Oil that drips from the upper part of a diffusion pump's jet stack can land on the hot skirt of the third stage, boil again and stray toward the inlet. We want a shield over that skirt.

Depths are from the third stage's top face, on the pump's axis. The stage has a neck 80 mm outside, from 25 mm down to its shoulder at 87 mm. Its skirt starts at 95 mm, 105 mm wide, and ends at 150 mm, 168 mm wide. The shield sits on the neck with its top 59 mm down. The second jet blows past it: that vapour leaves a ring 11 mm wide round the neck, 40 mm down, heading outward at 26° to the axis, and should not be disturbed. From 113 mm down the pump's bore is 193 mm, and the skirt's lip leaves 12.6 mm there for gas. Do not make that passage tighter.

Vacuum, silicone oil, solvent washing. Build 400 a year.

The shield has to fit between a hot skirt below and a vapour jet above, so it is a thin cone: 1 mm 304, spun and trimmed.

Its wall opens at 28° to the axis, nearly the 26° of the second jet. A line from the neck at the jet's mouth, drawn at 26°, still passes over 0.5 mm outside the lip, so the cone lies in the hollow of the jet.

The lip is 168 mm across, like the skirt's, and 132 mm down. It leaves 12.6 mm to the pump's wall, as at the skirt, so the gas passage gets no tighter. About 9 mm of space separates shield and skirt, and heat conducted from the stage can enter only at the inner edge.

That edge is a narrow flat with an 80.35 mm hole. It slides over the 80 mm neck with 0.35 mm of play, close enough to weld.

A lip 162 mm across would end 3 mm too far in: the oil that the shield catches would run off it onto an uncovered strip of hot skirt. From the 168 mm lip, drops meet only the last millimetre or so of the skirt; a lip wide enough to miss it altogether would tighten the gas passage.

CAD program (build123d, mm):

```python
"""Lower drip shield. Z points down the pump, from the underside of the flat, 60 mm below the third stage's top face."""

from build123d import *

WELD_PLAY = 0.35  # on the diameter, where spun, cut or drawn pieces are welded in
JET_T = 1
CHIMNEY_D = 50.8
THIRD_STAGE = [((CHIMNEY_D + WELD_PLAY) / 2, 0), (33, 0), (33, 18), (39, 24), (39, 87), (51.35, 87), (51.35, 94), (83, 149)]
LOWER_SHIELD = [(THIRD_STAGE[3][0] + JET_T + WELD_PLAY / 2, 0), (45, 0), (83, 71.7)]  # its lip is as wide as the third stage's


def strip(line, thickness, radius):
    """The section of a sheet that lies to the right of a line with rounded corners."""
    with BuildSketch() as s:
        with BuildLine():
            FilletPolyline(*line, radius=radius)
            offset(amount=thickness, side=Side.RIGHT)
        make_face()
    return s.sketch


inside = LOWER_SHIELD
thickness = JET_T
radius = None

with BuildPart() as p:
    with BuildSketch(Plane.XZ):
        add(strip(inside, thickness, radius or 3 * thickness))
    revolve()

result = p.part
```
